This part closes the back of a contact deck in a 690 V, three-pole switch, beside the arcs. Sizes are in mm from the rim plane and the deck's centre, x across, y up.

- The base's rim carries eight spigots, 12 diameter and 5 high, at (±175, ±67) and (±48, ±84), with M6 studs through them. Tongues 3 thick and 4 high stand at x -55 and 65, y ±24 to ±76.
- Copper contacts 15 thick lie behind the rim. Their 66 wide necks leave at top and bottom, y ±100, at x -120, 0 and 120, and must be held sideways.
- A carrier 40 high slides between x -171 and 183. Its face is 38.5 behind the rim, its screw heads 42.
- Six arc chutes, 14.5 x 31.5, reach 34 deep at y ±49.75, 16.25 left of each pole.
- Brackets bear 29.5 behind the rim, at x ±158 to ±187. Each has a gap 54 high at mid-height, free to 50.5.
- A socket must reach bolts at (±175, ±88) from behind.
- Phase barriers slide into the top and bottom edges at x ±66.5. They need slots 3.5 wide and 11 deep.
- 2,000 a year.

Arcs burn beside this wall and it parts live poles, so it is glass polyester (BMC), compression moulded, with 4.5 mm walls and 0.5° of draft.

The brackets fix the back at 29.5 mm, but the carrier reaches 42. Only a tunnel 50 mm high therefore runs on to 48 mm, through the gaps in the brackets. Between the brackets, small humps run on to 38.8 mm for the chutes. Each chute seat starts as a funnel and ends with 0.3 mm of clearance a side.

The neck openings have 3° of draft: 68 mm wide at the rim, they close to about 66.3, which keys the 66 mm neck. Two partitions 8 mm thick separate the poles, with grooves 3.8 wide for the tongues. Bores of 12.8 take the spigots. The four corners are cut away for the socket. Slots 3.5 mm wide in the top and bottom edges take phase barriers. They miss their 11 mm of depth: draft takes 29.5 x tan 0.5° = 0.26 mm and leaves 10.7 mm. GROOVE_DEEP must go up to 11.3, which leaves 11.04 mm.

CAD program (CadQuery, mm):

```python
"""Rear lid."""

from math import radians, tan
import cadquery as cq

WIDTH = 378
HEIGHT = 200
PITCH = 120
POLES = (-PITCH, 0, PITCH)
BACK = 65
JOINT = 131
DECK = 44  # from the joint to the middle of each deck's contacts
DRAFT, SHUT_OFF = 0.5, 3  # on moulded walls, and on the sides of their openings
LEAN = tan(radians(DRAFT))
GAP, PLAY = 0.3, 0.4  # clearance between faces, and in holes and guides
STROKE, OVERRUN = 26, 6  # overrun: the most that a hot buffer gives at the end of a throw
SHIFT = -7  # of the closed contacts from their pole's middle, which leaves room for the overrun
BRIDGE_W = 14
CARRIER_L = 316
CARRIER_H = 40
CONTACT_T = 15
NECK_W = 66
ARC_FINGER = 16
BEVEL_X = SHIFT - STROKE - BRIDGE_W / 2 + ARC_FINGER
CHUTE_Z = 65.5
CHUTE_L = 31.5
CHUTE_W = 53
CHUTE_X = (0.5, 15)
WALL, CORNER = 4.5, 1.5
NOTCH_X = 162.5
NOTCH_Z = 77
NOTCH_R = 8
STUD_X = 175
STUD_Z = 67
TIE_X, TIE_Z, TIE_BLOCK = 48, 84, (39, 62)  # four more studs clamp the partitions and hold the mechanism
GROOVE_X, GROOVE_W, GROOVE_DEEP = 66.5, 3.5, 11  # takes a phase barrier
PARTITIONS, PARTITION_T, TONGUE_T, TONGUE_H, TONGUE_Z = (-55, 65), 8, 3, 4, (24, 76)
SPIGOT_D = 12
SPIGOT_H = 5
SEAT_Z = NOTCH_Z - WALL
LEDGE, HEADROOM, GROOVE_H = 31.5, 36, 28  # the first two from the contacts' mid-plane
BASE_DEPTH = DECK - CONTACT_T / 2
REAR_RIM = JOINT - BASE_DEPTH
GUIDE_X = (SHIFT - CARRIER_L / 2 - OVERRUN - 1.5, WIDTH / 2 - WALL)
STUD_HOLE = 7


def corners(x, y):
    return [(i * x, j * y) for i in (-1, 1) for j in (-1, 1)]


def at_poles(x, y):
    return [(pole + x, side * y) for pole in POLES for side in (1, -1)]


def drafted(outline, points, z0, z1, draft=DRAFT):
    """The outline at z0, drawn to z1 and narrowing by the draft."""
    solid = cq.Workplane("XY").placeSketch(outline).extrude(abs(z1 - z0), taper=draft)
    if z1 < z0:
        solid = solid.mirror("XY")
    shape = solid.val()
    return (
        cq.Workplane("XY", origin=(0, 0, z0))
        .pushPoints(points)
        .eachpoint(lambda loc: shape.moved(loc))
    )


def prism(points, w, h, z0, z1, r=CORNER, draft=DRAFT):
    outline = cq.Sketch().rect(w, h).vertices().fillet(r)
    return drafted(outline, points, z0, z1, draft)


def peg(points, d, z0, z1, draft=DRAFT):
    return drafted(cq.Sketch().circle(d / 2), points, z0, z1, draft)


STUDS = corners(STUD_X, STUD_Z)
TIES = corners(TIE_X, TIE_Z)

depth = REAR_RIM - BACK
mid = CONTACT_T / 2
floor, seat = depth - WALL, mid + CHUTE_W / 2 + GAP
groove = mid + HEADROOM
guide_w, rails_w, chute_t = GUIDE_X[1] - GUIDE_X[0], WIDTH / 2 - 0.6 - GUIDE_X[0] + WALL, CHUTE_X[1] - CHUTE_X[0]

# A tub with three pole chambers, the carrier's guide and the seats of the arc chutes
partitions = [(x, 0) for x in PARTITIONS]
chambers = (
    cq.Sketch()
    .rect(WIDTH - 2 * WALL, HEIGHT - 2 * WALL)
    .push(partitions)
    .rect(PARTITION_T, HEIGHT, mode="s")
    .push(corners(WIDTH / 2, HEIGHT / 2))
    .rect(WIDTH - 2 * (STUD_X - 9), HEIGHT - 2 * (STUD_Z - 9.5), mode="s")
    .rect(WIDTH - 2 * (NOTCH_X - WALL), HEIGHT - 2 * SEAT_Z, mode="s")
    .push(corners(sum(TIE_BLOCK) / 2, HEIGHT / 2))
    .rect(TIE_BLOCK[1] - TIE_BLOCK[0], HEIGHT - 2 * SEAT_Z, mode="s")
    .push(corners(GROOVE_X, HEIGHT / 2))
    .rect(GROOVE_W + 2 * WALL, 2 * (GROOVE_DEEP + WALL), mode="s")
    .reset()
    .clean()
    .vertices()
    .fillet(1)
)
part = (
    prism([(0, 0)], WIDTH, HEIGHT, 0, depth, 2)
    .cut(drafted(chambers, [(0, 0)], 0, floor))
    .cut(prism(corners(GROOVE_X, HEIGHT / 2), GROOVE_W + 2 * LEAN * depth, 2 * GROOVE_DEEP, depth, 0, 1))
)

# a tunnel on the back
tunnel = [(GUIDE_X[0] - WALL + rails_w / 2, 0)]
guide = [(sum(GUIDE_X) / 2, 0)]
part = (
    part.union(prism(tunnel, rails_w, CARRIER_H + 2 * WALL + 1, depth, groove + WALL))
    .cut(prism(guide, guide_w, CARRIER_H + 2 * PLAY + 2 * LEAN * (mid + LEDGE), 0, mid + LEDGE, 0.5))
    .cut(prism(guide, guide_w - 2 * WALL, GROOVE_H, mid + LEDGE, groove))
)

# dams between the poles, which only the carrier's screw heads pass
part = part.union(prism(partitions, PARTITION_T, GROOVE_H + 2, groove + 1, mid + LEDGE + 1, 0.5)).cut(
    prism(partitions, 2 * PARTITION_T, 10, mid + LEDGE, mid + HEADROOM - 0.5)
)

chutes = at_poles(BEVEL_X + sum(CHUTE_X) / 2, CHUTE_Z - CHUTE_L / 2)
part = part.union(prism(chutes, chute_t + 10, CHUTE_L + 10, depth, seat + WALL))
# the seat closes the grooves that hold each chute's steel plates
part = part.cut(prism(chutes, chute_t + 2 * GAP, CHUTE_L + 2 * GAP, seat, seat - 5, 0.5, -DRAFT))
# a funnel finds the chute
part = part.cut(prism(chutes, chute_t + 2 * PLAY, CHUTE_L + 2 * PLAY, seat - 5, seat - 10, 0.5, -15))

# notches
part = part.cut(
    prism(corners(WIDTH / 2, HEIGHT / 2), WIDTH - 2 * NOTCH_X, HEIGHT - 2 * NOTCH_Z, depth, 0, NOTCH_R)
)

# contact openings
part = part.cut(
    prism(at_poles(0, HEIGHT / 2 - WALL / 2), NECK_W + 2, 3 * WALL, 0, CONTACT_T + 0.8, draft=SHUT_OFF)
)

# tongues: they seal the partitions between base and lid
tongues = [(x, side * sum(TONGUE_Z) / 2) for x in PARTITIONS for side in (-1, 1)]
part = part.cut(
    prism(tongues, TONGUE_T + 2 * PLAY, TONGUE_Z[1] - TONGUE_Z[0] + 2 * PLAY, 0, TONGUE_H + 0.5, 1)
)

# studs and their spigots
part = part.cut(peg(STUDS + TIES, SPIGOT_D + 2 * PLAY, 0, SPIGOT_H + 0.5)).cut(
    peg(STUDS + TIES, STUD_HOLE + 2 * LEAN * depth, 0, depth)
)

result = part
```
